A serving robot looks ahead through a stereo depth camera of 30 g, 60 mm wide and 17 mm high. Hold it above a flat deck that has two M4 threads 36 mm apart. Taking the point midway between those threads as datum, the centre of the camera's rear face lies 12.5 mm forward and 54 mm up, and the camera looks forward and 5 degrees upward. It has two M3 threads in its back, 40 mm apart. The angle matters most, because the robot judges the floor by it; the robot also jolts over 10 mm sills. The place is dry and closed, and the deck screws go in from above after the camera is on. Yearly need: 2,000.

What counts here is a fixed angle, not strength: even at ten times its weight the camera pulls with only 3 N. One strip of 2 mm 5052 aluminium, laser-cut and bent once, gives the angle with a single bend to control.

The leg stands behind the camera and leans back by 5 degrees, so leg and foot enclose 85 degrees. At 56 mm wide it backs almost the whole camera, and it ends 8 mm above the camera's centre, just below its top edge.

The foot runs backward, away from the camera, so a driver reaches both deck screws from above. The leg's top stays about 6 mm clear of the screw heads. The holes are plain clearance holes, 3.4 mm for the camera and 4.5 mm for the deck. Indoors under a cover the aluminium needs no coat, so it is only tumbled to take off the burrs.

The part in OpenSCAD (millimetres):

```openscad
// Camera bracket, drawn in its place in the robot.
//
// The origin lies on the floor under the middle of the robot's base; forward is -Y and up is +Z.
// The brief's datum, midway between the deck's threads, is at (0, -197, 158).

$fn = 96;
eps = 0.01;

function pair(x, y) = [[-x, y], [x, y]];

// ISO 273 medium
CLEAR_M3 = 3.4;
CLEAR_M4 = 4.5;

DECK_Z = 154;
DECK_T = 4;
LIGHT_T = 2;
DECK_TOP = DECK_Z + DECK_T;
WIDTH = 56;
CAMERA_HOLES = pair(20, 0);
CAMERA_FOOT_HOLES = pair(18, -197);
CAMERA_Y = -209.5;
CAMERA_Z = 212;
CAMERA_TILT = 5;

// Points (y, z) along an arc.
function arc(centre, r, from, to, steps = 32) =
    [for (i = [0 : steps])
        let (a = from + (to - from) * i / steps)
        centre + r * [cos(a), sin(a)]];

// The point (y, z) that lies that far up the camera's face and behind it.
function on_camera(rise, behind) = [
    CAMERA_Y + rise * sin(CAMERA_TILT) + behind * cos(CAMERA_TILT),
    CAMERA_Z + rise * cos(CAMERA_TILT) - behind * sin(CAMERA_TILT)
];

// Plain holes in the part that is being built.
module holes(spots, d, start, end) {
    for (p = spots)
        translate([p[0], p[1], start])
            cylinder(d = d, h = end - start);
}

// The edge view of a bracket on the deck: its leg lies behind the camera's face, its foot ends at y = toe.
module leaning_angle(rise, toe) {
    inside = LIGHT_T; // the inside radius is one thickness
    outside = inside + LIGHT_T;
    z = DECK_TOP + outside;
    start = on_camera(0, outside);
    bend = [start[0] + (z - start[1]) * tan(CAMERA_TILT), z];
    polygon(concat(
        [on_camera(rise, LIGHT_T), on_camera(rise, 0)],
        arc(bend, outside, 180 - CAMERA_TILT, 270),
        [[toe, DECK_TOP], [toe, DECK_TOP + LIGHT_T]],
        arc(bend, inside, 270, 180 - CAMERA_TILT)
    ));
}

difference() {
    rotate([90, 0, 90])
        linear_extrude(WIDTH, center = true)
            leaning_angle(8, CAMERA_FOOT_HOLES[0][1] + 8);

    translate([0, CAMERA_Y, CAMERA_Z])
        rotate([90 - CAMERA_TILT, 0, 0])
            holes(CAMERA_HOLES, CLEAR_M3, -LIGHT_T - 1, 1);
    holes(CAMERA_FOOT_HOLES, CLEAR_M4, DECK_TOP - eps, DECK_TOP + LIGHT_T + eps);
}
```
